- Floor of a 38 kg benchtop machine; everything stands on it. 100 a year.
- Datum: x = 0 at the machine's test axis, y = 0 at the front skin's outer face.
- Four rubber feet, M5, at x = −102 and 291, y = 30 and 602.
- Two uprights at x = −123 and 153, three M5 screws each from below at y = 415, 500, 580. The right one presses down with up to 400 N.
- A front leg (x = ±34, y = 32.5) and a power supply (x = 230 and 280, y = 95 and 245), M4 from below.
- Two circuit boards centred on (135, 125) and (135, 275), six M3 posts each.
- Sheet skins 2 mm thick lie against the front edge (y = 2) and right edge (x = 319), held by M3 screws into the edges.
- The right housing, the console, has a rear panel screwed down from above with M4 at x = 95, 165 and 235, y = 365.
- The left housing, the pod, is screwed down from above with M4 at x = −116.5 and −84.5, y = 372. It has no earth strap, and is earthed through this foot. Its terminal strip takes two M3 screws at x = −100.5, y = 236 and 304.
- A fan in the console draws its air through the floor near the front.
- Dry room; earth straps bolt to it.

Everything here is a hole pattern in one flat piece, so I laser-cut it from 10 mm 6061 plate, 449 × 628 mm, and drill it in a jig. Ten millimetres gives full threads for the M4 and M5 screws without inserts, and leaves 3.5 mm of metal on each side of an M3 thread in the edge, so the skins need no brackets.

As a 300 mm wide strip between the feet, the plate sinks about 0.25 mm under the right upright's 400 N. Upright, leg and supply screws come from below through clearance holes; feet, posts, straps, rear panel, pod and terminal strip use tapped ones.

Eight slots of 30 × 10 mm at y = 28 let the air in, with 12 mm of metal between them. The mill breaks the outline and slots by 0.5 mm on both sides, since people lift the machine here. The plate is anodised, and masked where earth straps, uprights and the pod's foot seat.

CAD program (build123d, mm):

```python
"""Base plate. z = 0 is the bench; the plate lies 12 above it, on its feet."""

import math
from build123d import *

X, Y, Z = Vector(1, 0, 0), Vector(0, 1, 0), Vector(0, 0, 1)
UP = (Align.CENTER, Align.CENTER, Align.MIN)
DOWN = (Align.CENTER, Align.CENTER, Align.MAX)
PITCH = {2.5: 0.45, 3: 0.5, 4: 0.7, 5: 0.8, 6: 1, 10: 1, 12: 1.5}  # M10 and M12 are fine threads
CLEAR = {2.5: 2.7, 3: 3.4, 4: 4.5, 5: 5.5, 6: 6.6}
BLANK_BREAK = 0.5
CORNER = 1
# From here to RUN: the path on which the tested chips slide down the machine; it only sets where the front leg stands
LANE_PITCH = 17
BODY_ROOM = 3.7
GAP = 0.5  # between moving and fixed lanes
LAND_2 = 2 * LANE_PITCH
TRAY_SLOPE, UPPER_SLOPE, LOWER_SLOPE = 35, 45, 30
TRAY_END = (0, 440, 596)  # lower end of input lane 1
CURVE_RADIUS = 40
INPUT_POCKET, SORT_POCKET, FENCE_THICK = 25, 27, 8
SITE_HEIGHT, SITE_RUN_OUT = 467, 14
UPPER_LENGTH = 215
CURVE_START = INPUT_POCKET + FENCE_THICK + GAP
TRAY = Pos(TRAY_END) * Rot(-TRAY_SLOPE, 0, 0)  # y runs down the lanes, z = 0 is their floor
UPPER_CENTRE = (TRAY * Pos(0, CURVE_START, -CURVE_RADIUS)).position
SITE = Pos(0, UPPER_CENTRE.Y + CURVE_RADIUS, SITE_HEIGHT) * Rot(-90, 0, 0)  # y runs down, z towards the tester
SORT = SITE * Pos(0, SITE_RUN_OUT, -CURVE_RADIUS) * Rot(90 + UPPER_SLOPE, 0, 0) * Pos(0, -SORT_POCKET, -CURVE_RADIUS - BODY_ROOM)  # y runs up the track, z = 0 is the rails' top
RUN = SORT * Pos(0, -UPPER_LENGTH, 0) * Rot(LOWER_SLOPE - UPPER_SLOPE, 0, 0)  # the lower track
WORLD = Location()
FOOT_HEIGHT = 12
PLATE = 10
BASE_TOP = FOOT_HEIGHT + PLATE
LEFT, RIGHT, BASE_DEPTH = -130, 321, 630
SHEET = 2
WELL = 71  # half the gap between pod and console
CONSOLE_DEPTH = 380
POD_DEPTH = 360
POD_MIDDLE = (LEFT - WELL) / 2
FEET = [(x, y) for x in (LEFT + 28, RIGHT - 30) for y in (30, BASE_DEPTH - 28)]
SKIRT_SCREW_HEIGHT = FOOT_HEIGHT + PLATE / 2
FRONT_SCREWS, SIDE_SCREWS = (120, 272), (60, 320)
POD_FOOT_HOLES = [(POD_MIDDLE + x, POD_DEPTH + 12) for x in (-16, 16)]
POD_STRIP_AT, STRIP_HOLES = (POD_MIDDLE, 270), 34
POD_STRIP_HOLES = [(POD_MIDDLE, POD_STRIP_AT[1] + y) for y in (-STRIP_HOLES, STRIP_HOLES)]
AIR_SLOTS = [(100 + 22 * k, 28) for k in range(8)]
REAR = CONSOLE_DEPTH - 2
REAR_FOOT_HOLES = [(x, REAR - 13) for x in (95, 165, 235)]
SUPPLY_AT = (255, 170)
SUPPLY_HOLES = [(x, y) for x in (-75, 75) for y in (-25, 25)]
BOARD_HOLES = [(x, y) for x in (-47.5, 47.5) for y in (-65, 0, 65)]
CONTROL_AT, DRIVE_AT = (135, 125), (135, 275)
BOARD_POSTS = [(cx + x, cy + y) for cx, cy in (CONTROL_AT, DRIVE_AT) for x, y in BOARD_HOLES]
EARTH_AT = (235, 335)
BOND_AT = (300, 305)
BASE_BOND = (-98, 425)
FRAME_LEFT, FRAME_RIGHT = -128, 158  # outer faces of the uprights
UPRIGHTS = (FRAME_LEFT + PLATE / 2, FRAME_RIGHT - PLATE / 2)
UPRIGHT_SCREWS = (415, 500, 580)
LEG_FLANGE = 30
SHORT_LEG = -300
SLIDE_THICK = 12


def side(frame, y, z, seen_from=WORLD):
    """A point (y, z) of one frame, as another frame sees it."""
    return tuple((seen_from.inverse() * frame * Pos(0, y, z)).position)[1:]


def level(points, z):
    return [(x, y, z) for x, y in points]


def facing(point, out):
    """A place whose z points along out."""
    return Plane(point, x_dir=Y if abs(Vector(out).X) > 0.5 else X, z_dir=out).location


def drill(d, mouths, out, depth):
    with Locations(*[facing(p, out) for p in mouths]):
        Cylinder(d / 2, depth, align=DOWN, mode=Mode.SUBTRACT)


def tap_blind(size, mouths, out, depth):
    """A thread to depth, in a core hole that is three pitches deeper and ends in the drill's point."""
    core, floor = size - PITCH[size], depth + 3 * PITCH[size]
    drill(size, mouths, out, depth)
    drill(core, mouths, out, floor)
    with Locations(*[facing(Vector(p) - Vector(out) * floor, -Vector(out)) for p in mouths]):
        Cone(core / 2, 0, core / 2 * math.tan(math.radians(20)), align=UP, mode=Mode.SUBTRACT)


def slots(middles, length, width, angle, z0, z1):
    """Round-ended slots between two heights."""
    with BuildSketch(Plane.XY.offset(z0)) as outline:
        with Locations(*middles):
            SlotOverall(length, width, rotation=angle)
    extrude(outline.sketch, amount=z1 - z0, mode=Mode.SUBTRACT)


def break_edges(faces, size):
    """Chamfers the outlines and windows of flat faces; holes are drilled afterwards."""
    chamfer([edge for face in faces for edge in face.edges()], size)


def both_sides(plate, axis):
    layers = plate.faces().group_by(axis)
    return layers[0] + layers[-1]


def outline(corners):
    """A face through corners (u, v) or (u, v, radius)."""
    points = [c[:2] for c in corners]
    turn = sum(a[0] * b[1] - a[1] * b[0] for a, b in zip(points, points[1:] + points[:1]))
    with BuildSketch() as face:
        Polygon(*(points if turn > 0 else points[::-1]), align=None)
        for corner in corners:
            if len(corner) == 3:
                fillet(face.vertices().sort_by_distance((*corner[:2], 0))[0], corner[2])
    return face.sketch


def leg_holes(web):
    """Screw places of the leg: under the lower slide, and on the base."""
    return [(x, web + 0.6 * LEG_FLANGE) for x in (-LAND_2, LAND_2)], [(x, side(RUN, web, -SLIDE_THICK)[0] - 0.6 * LEG_FLANGE) for x in (-LAND_2, LAND_2)]


LEG_TOPS, LEG_FEET = leg_holes(SHORT_LEG)
SUPPLY_SCREWS = [(SUPPLY_AT[0] + y, SUPPLY_AT[1] + x) for x, y in SUPPLY_HOLES]

with BuildPart() as plate:
    with BuildSketch(Plane.XY.offset(FOOT_HEIGHT)):
        add(outline([(LEFT, SHEET, CORNER), (RIGHT - SHEET, SHEET, CORNER), (RIGHT - SHEET, BASE_DEPTH, 10), (LEFT, BASE_DEPTH, 10)]))
    extrude(amount=PLATE)
    slots(AIR_SLOTS, 30, 10, 90, FOOT_HEIGHT, BASE_TOP)
    break_edges(both_sides(plate, Axis.Z), BLANK_BREAK)
    drill(5, level(FEET, BASE_TOP), Z, PLATE)
    drill(4, level(REAR_FOOT_HOLES + POD_FOOT_HOLES + [EARTH_AT, BOND_AT, BASE_BOND], BASE_TOP), Z, PLATE)
    drill(3, level(BOARD_POSTS + POD_STRIP_HOLES, BASE_TOP), Z, PLATE)
    drill(CLEAR[5], [(x, y, BASE_TOP) for x in UPRIGHTS for y in UPRIGHT_SCREWS], Z, PLATE)
    drill(CLEAR[4], level(LEG_FEET + SUPPLY_SCREWS, BASE_TOP), Z, PLATE)
    tap_blind(3, [(x, SHEET, SKIRT_SCREW_HEIGHT) for x in (POD_MIDDLE, *FRONT_SCREWS)], -Y, 7)
    tap_blind(3, [(RIGHT - SHEET, y, SKIRT_SCREW_HEIGHT) for y in SIDE_SCREWS], X, 7)

result = plate.part
```
